This piece is the hand's half of a wrist hinge that the user sets by hand to 2, 22 or 42 degrees back, or to 18 or 38 degrees toward the palm. Datum: the hinge axis, with x toward the hand.

- The arm's fork has an 8 mm slot, centred. Its cheeks are rounded 7.5 mm about the axis, then fall away at 45 degrees. Clear them up to 45 degrees of tilt either way. On one cheek a fixed ring, 18 mm across, lies round the axis; its near face is 10 mm from the slot's middle. Clear it too.
- A 7.96 mm pin lies on the axis. Fixed to its end is a lock with 18 spur teeth of module 0.5, which slides in 3 mm from one side. One of its teeth always points along the fork, and it must enter when the hand is 2 degrees back.
- The wrist disc has a blind bore, 16 mm wide and 9 mm deep, with its mouth at x = 9.5. Four M3 screws on an 11 mm circle, at 45 degrees to the hinge axis, reach 5 mm past its floor toward the hinge.

Worst load: 15 N m about the hinge. Dry indoor use, low mass, 25 a year.

The blade must pass 15 N m from 3 mm of lock teeth into a round bore, and stay light. I take 7075: flange and stud are turned, then the blade is milled from both sides to 7.96 mm for the 8 mm slot.

The splines are broached right through. Their crests lie on 8 mm, so the same bore guides the pin. The flanks see 15 N m / 4.5 mm over 18 x 3 x 1 mm, or 62 MPa. A 7.5 mm end radius leaves 2.4 mm of wall outside the splines. Beyond the bore, the 15 mm high blade has about 300 mm³ against bending, which gives some 50 MPa.

The 15.96 mm stud ends at x = 18.5, on the floor of the disc's bore. The 19 mm flange stops 0.1 mm short of the disc, so the four screws clamp the stud's end and not the flange. The flange's back lies at x = 8, which clears the cheeks by 0.5 mm even at 45 degrees. The ring on the cheek sets the flange's width: at 20 mm its rim would also reach 10 mm from the middle, and the two would touch and rub. At 19 mm it reaches 9.5 mm, which leaves 0.5 mm. The M3 threads are 6 mm deep.

CAD program (FreeCAD, mm):

```python
"""Tilt blade."""

import math
import FreeCAD as App
import Part
from FreeCAD import Vector

PITCH = {1.6: 0.35, 2: 0.4, 2.5: 0.45, 3: 0.5, 4: 0.7, 5: 0.8, 6: 1, 12: 1.5}
LEAD = 0.3  # lead-in chamfer
PLAY = 0.04
END_PLAY = 0.1
DISC_X = -11.5
WRIST_PCD = 11
STUD_D, STUD_L = 16, 9
MODULE = 0.5
BACKLASH = 0.05
TILT_X = -21
TILT_NOW = -2
BLADE_W, BLADE_R, BLADE_FLANGE_D, BLADE_FLANGE_T = 8, 7.5, 19, 1.5  # a 20 mm flange would rub on the ring on the fork's cheek
FORK_D = 23
LOCK_TEETH = 18
X = Vector(1, 0, 0)


def blind_thread(at, way, size, depth):
    """A tapped hole, drilled two pitches deeper than its thread."""
    thread = Part.makeCylinder(size / 2, depth, at, way)
    drill = Part.makeCylinder((size - PITCH[size]) / 2, depth + 2 * PITCH[size], at, way)
    return thread.fuse(drill)


def bolt_circle(d, count, start=45):
    return [(d / 2 * math.cos(a), d / 2 * math.sin(a)) for a in (math.radians(start + 360 * k / count) for k in range(count))]


def teeth(count, backlash=BACKLASH, socket=False):
    """The outline of a 20 degree involute spur gear in the XZ plane, a tooth on +x, or of the splined socket that takes it."""
    pitch_r, (under, over) = MODULE * count / 2, (1, 1.25) if socket else (1.25, 1)
    base_r, root_r, tip_r = pitch_r * math.cos(math.radians(20)), pitch_r - under * MODULE, pitch_r + over * MODULE

    def involute(r):
        a = math.acos(min(base_r / r, 1))
        return math.tan(a) - a

    def half(r):
        return (math.pi * MODULE / 2 - backlash) / (2 * pitch_r) + involute(pitch_r) - involute(r)

    def point(k, r, side):
        a = 2 * math.pi * (k % count) / count + side * half(r)
        return Vector(r * math.cos(a), 0, r * math.sin(a))

    edges = []
    for k in range(count):
        edges.append(Part.Arc(*(point(k, r, -1) for r in (base_r, pitch_r, tip_r))).toShape())
        edges.append(Part.makeLine(point(k, tip_r, -1), point(k, tip_r, 1)))
        edges.append(Part.Arc(*(point(k, r, 1) for r in (tip_r, pitch_r, base_r))).toShape())
        gap = [point(k, base_r, 1), point(k, root_r, 1), point(k + 1, root_r, -1), point(k + 1, base_r, -1)]
        edges.extend(Part.makeLine(a, b) for a, b in zip(gap, gap[1:]))
    return Part.Face(Part.Wire(edges))


def lock_splines(turn=0):
    """The lock's teeth slide in them, and the hinge pin turns on their crests."""
    return teeth(LOCK_TEETH, 0, socket=True).rotated(Vector(0, 0, 0), Vector(0, 1, 0), turn)


disc = DISC_X - TILT_X
back, face, end, stud = disc - BLADE_FLANGE_T, disc - END_PLAY, disc + STUD_L, STUD_D - PLAY
flange = Part.makeCylinder(BLADE_FLANGE_D / 2, face - back, Vector(back, 0, 0), X)
shank = Part.makeCylinder(stud / 2, end - LEAD - face, Vector(face, 0, 0), X)
tip = Part.makeCone(stud / 2, stud / 2 - LEAD, LEAD, Vector(end - LEAD, 0, 0), X)

side = -(BLADE_W - PLAY) / 2
low, high = Vector(0, side, -BLADE_R), Vector(0, side, BLADE_R)
low_back, high_back = Vector(back, side, -BLADE_R), Vector(back, side, BLADE_R)
profile = Part.Wire([
    Part.makeLine(low, low_back),
    Part.makeLine(low_back, high_back),
    Part.makeLine(high_back, high),
    Part.Arc(high, Vector(-BLADE_R, side, 0), low).toShape(),
])
blade = Part.Face(profile).extrude(Vector(0, BLADE_W - PLAY, 0))

part = flange.multiFuse([shank, tip, blade]).removeSplitter()
splines = lock_splines(TILT_NOW).translated(Vector(0, -FORK_D, 0))
part = part.cut(splines.extrude(Vector(0, 2 * FORK_D, 0)))
for at in bolt_circle(WRIST_PCD, 4):
    part = part.cut(blind_thread(Vector(end, *at), -X, 3, 6))

result = part.removeSplitter()
Part.show(result)
```
